This block carries a 53 N head up and down two fixed rods. The head's weight acts up to 160 mm in front of them. Origin: middle of the underside; y to the rear.

- Rods: 12 mm, hardened, at x = ±50.
- Lift screw: 8 mm, on the axis. Its nut and screw heads stand 6.5 mm above the yoke, within a 22 mm circle.
- Yoke: the block only rests on it, and must lift off freely. An M8 x 1 proximity switch at (23, 5) looks down at it.
- Arm, on the front at y = -15: M5 at x = ±18, z = 67 and 88; 4 mm dowels at x = ±22, z = 77.5.
- Cable chain's foot, on the back at y = 15: M3 at x = -27, z = 73.
- A 7 mm cable passes at x = -70, z = 89.
- Parked, the carriage above is 110 mm over the yoke; the block must still rise 5 mm.

Wet laboratory, 40 a year.

The head wants to tip forward, so I make the block nearly as tall as the room allows: 103 mm, which leaves 7 mm of rise. Each rod gets two 12 x 21 x 30 ball bushes, pushed to the ends with their centres 66.8 mm apart. Each then carries 53 x 160 / 66.8 / 2 = 63 N of its 410 N.

Both 21 mm bores go straight through, so drill and reamer line up all four seats in one set-up. Circlips in grooves near the ends keep the bushes from coming out, and a spacer tube in each bore, 103 - 2 x (2 + 1.1 + 30) = 36.8 mm long, keeps them from sliding inward. In 30 mm of thickness the bores leave 4.5 mm walls.

I mill it from 6061 and anodise it black. A 24 x 8 mm recess underneath clears the nut, so the block lies flat on the yoke. Two pockets in the back save weight; the right one also gives access to the switch, whose thread runs through the 14 mm left below it. A shallow groove in the left side lets the cable by.

The model, in CadQuery:

```python
"""Lift block."""

import cadquery as cq

PITCH = {2.5: 0.45, 3: 0.5, 4: 0.7, 5: 0.8, 8: 1, 12: 1.5, 16: 1.5}  # from M8 on they are fine threads
NOTCH_X = 43
CHAIN_R = 35
CHAIN_TAB = 7
ROD_X = 50
YOKE_Z, YOKE_T = 337, 10  # the nut drives a yoke, on which the lift block only rests: the screw cannot press the head down, and a hand can raise it
LIFT_BLOCK, LIFT_Z = (136, 30, 103), YOKE_Z + YOKE_T
LIFT_POCKET, LIFT_POCKET_AT = (26, 44, 20), [(-23, 36), (23, 36)]  # pockets in its back
TOUCH_AT, TOUCH_SEAT = (LIFT_POCKET_AT[1][0], 5), LIFT_POCKET_AT[1][1] - LIFT_POCKET[1] / 2  # a switch in the right one sees the yoke leave when a probe lands on something
CLIP_LAND, CLIP_WIDTH = 2, 1.1  # DIN 472 21 x 1
NUT_RECESS, SCREW_HOLE = (24, 8), 10.5
LIFT_CHAIN_END = 66
LIFT_CHAIN_X = (NOTCH_X - 2 * CHAIN_R, NOTCH_X)  # its moving and its fixed run
CABLE_WAY, CABLE_WAY_D = (-69, 89), 8  # round the block's left side
ARM_Z = 390
ARM_SCREWS = [(x, z) for x in (-18, 18) for z in (24, 45)]
ARM_DOWEL, ARM_DOWELS, ARM_DOWEL_IN = (4, 12), [(-22, 34.5), (22, 34.5)], 8
BUSH_D = 21  # outer diameter
CLIP_GROOVE = 22  # groove diameter


def holes(body, face, points, d, depth):
    """Round holes from these points on a face into the body."""
    return body.copyWorkplane(face).pushPoints(points).hole(d, depth)


def tapped(body, face, points, d, depth):
    """Blind tapped holes: the thread, and the core hole three pitches deeper."""
    body = holes(body, face, points, d, depth)
    return holes(body, face, points, d - PITCH[d], depth + 3 * PITCH[d])


wide, thick, high = LIFT_BLOCK
rods = [(-ROD_X, 0), (ROD_X, 0)]
bottom = cq.Workplane("XY")
front = cq.Workplane("XZ", origin=(0, -thick / 2, ARM_Z - LIFT_Z))
back = cq.Workplane("ZX", origin=(0, thick / 2, 0))  # its points are (z, x)

block = bottom.box(wide, thick, high, centered=(True, True, False))
block = block.copyWorkplane(bottom).pushPoints(rods).circle(BUSH_D / 2).cutBlind(high)
for z in (CLIP_LAND, high - CLIP_LAND - CLIP_WIDTH):
    groove = cq.Workplane("XY", origin=(0, 0, z))
    block = block.copyWorkplane(groove).pushPoints(rods).circle(CLIP_GROOVE / 2).cutBlind(CLIP_WIDTH)
block = block.copyWorkplane(bottom).circle(SCREW_HOLE / 2).cutBlind(high)
block = block.copyWorkplane(bottom).circle(NUT_RECESS[0] / 2).cutBlind(NUT_RECESS[1])  # clears the nut and its screws
block = block.copyWorkplane(bottom).pushPoints([TOUCH_AT]).circle(8 / 2).cutBlind(TOUCH_SEAT)  # M8 x 1
block = tapped(block, front, ARM_SCREWS, 5, 11)
block = holes(block, front, ARM_DOWELS, ARM_DOWEL[0], ARM_DOWEL_IN + 1)
block = tapped(block, back, [(LIFT_CHAIN_END + CHAIN_TAB, LIFT_CHAIN_X[0])], 3, 8)
block = holes(block, back, [(CABLE_WAY[1], CABLE_WAY[0])], CABLE_WAY_D, thick)
pockets = (
    cq.Workplane("XZ", origin=(0, thick / 2, 0))
    .pushPoints(LIFT_POCKET_AT)
    .rect(*LIFT_POCKET[:2])
    .extrude(LIFT_POCKET[2])
    .edges("|Y")
    .fillet(6)
)

result = block.cut(pockets)
```
